Four removable legs hold up a dining table, and the buyer fits them. Datum: a point on the underside of the top, on the leg's centre line.

- The floor is 735 mm down, less a 2 mm felt glide 25 mm across. The foot's centre stands 71 mm further out along the table's diagonal.
- Two frame rails end in vertical faces, 20 mm wide and 78 mm deep, at 45 degrees to either side of the diagonal. Each face lies 19 mm inward of the datum.
- Two M8 hanger bolts run level along the diagonal, 20 and 61 mm down, and draw the leg inward. They pass through a block whose near face lies 25 mm inward and must not touch the leg.
- A sideways push gives 200 N at the foot, which puts 3.6 kN in one bolt.
- Needed: 8,000 a year.

Turned ash suits a leg that is knocked by chairs and bent by every push. It is round, 52 mm across for about the top 100 mm, and tapers to 33 mm at the foot, where bending is least and the 25 mm glide still fits. A smooth blend joins the two, so one pass of the lathe tool makes the profile.

The 71 mm offset over 733 mm is a lean of 5.5 degrees, and both ends are cut level to suit.

Three vertical flats, 78 mm high, are then milled in one fixture. Two lie 19 mm inward of the datum and seat on the rail ends. The third lies at 18 mm, faces the block and stays 7 mm clear of it, so the bolts wedge the leg on the rails alone.

The 6 mm pilots start in that third flat and run 40 mm deep. As the leg leans outward, that leaves about 6 mm of wood behind the upper one and 10 mm behind the lower.

The model, in FreeCAD:

```python
"""Leg."""

import math

import FreeCAD as App
import Part
from FreeCAD import Vector

HEIGHT = 760
TOP_T = 25
UNDER = HEIGHT - TOP_T
APRON_L = 363
APRON_H = 78
LEG_AT, SPLAY = 382, 5.5  # middle of the head from the middle of the closed table, along each rail, as APRON_L; lean along the diagonal
LEG_D, FOOT_D, LEG_HEAD_L, LEG_BLEND_R = 52, 33, 125, 3000
GLIDE_T = 2
LEG_H = UNDER - GLIDE_T
LEG_L = LEG_H / math.cos(math.radians(SPLAY))
LEG_TRIM = 4  # the outline runs past the level ends; the foot's sanded edge is left square
LEG_FLAT = LEG_AT - APRON_L
BOLT_FLAT, BOLT_Z = 18, (-20, -61)
BOLT_SUNK = 38
BOLT_PILOT = 6

ORIGIN = Vector(0, 0, 0)
X_AXIS = Vector(1, 0, 0)
Y_AXIS = Vector(0, 1, 0)
Z_AXIS = Vector(0, 0, 1)


def turned_leg():
    """Radius and height, from the head to the foot, turned about the leg's axis."""
    taper = math.atan2((LEG_D - FOOT_D) / 2, LEG_L + LEG_TRIM - LEG_HEAD_L)
    blend = LEG_BLEND_R * math.tan(taper / 2)  # from the corner to each end of the arc
    top = Vector(0, 0, LEG_TRIM)
    arc_start = Vector(LEG_D / 2, 0, -LEG_HEAD_L + blend)
    arc_mid = arc_start + Vector(
        -LEG_BLEND_R * (1 - math.cos(taper / 2)), 0, -LEG_BLEND_R * math.sin(taper / 2)
    )
    arc_end = Vector(
        LEG_D / 2 - blend * math.sin(taper), 0, -LEG_HEAD_L - blend * math.cos(taper)
    )
    head = Part.makePolygon([top, Vector(LEG_D / 2, 0, LEG_TRIM), arc_start])
    arc = Part.Arc(arc_start, arc_mid, arc_end).toShape()
    foot = Part.makePolygon([
        arc_end,
        Vector(FOOT_D / 2, 0, -LEG_L - LEG_TRIM),
        Vector(0, 0, -LEG_L - LEG_TRIM),
        top,
    ])
    outline = Part.Wire(head.Edges + [arc] + foot.Edges)
    return Part.Face(outline).revolve(ORIGIN, Z_AXIS, 360)


# lean the leg as it stands, so that the ends, flats and bolt holes are cut level
leg = turned_leg().rotated(ORIGIN, Y_AXIS, -SPLAY)
leg = leg.common(
    Part.makeBox(LEG_H, LEG_H, LEG_H, Vector(-LEG_H / 2, -LEG_H / 2, -LEG_H))
)

for a, flat in ((-45, LEG_FLAT), (0, BOLT_FLAT), (45, LEG_FLAT)):
    block = Part.makeBox(
        LEG_D, LEG_D, 2 * APRON_H, Vector(-flat - LEG_D, -LEG_D / 2, -APRON_H)
    )
    leg = leg.cut(block.rotated(ORIGIN, Z_AXIS, a))

for z in BOLT_Z:
    leg = leg.cut(
        Part.makeCylinder(BOLT_PILOT / 2, BOLT_SUNK + 2, Vector(-BOLT_FLAT, 0, z), X_AXIS)
    )

# back to the leg's own axis
result = leg.rotated(ORIGIN, Y_AXIS, SPLAY)
Part.show(result)
```
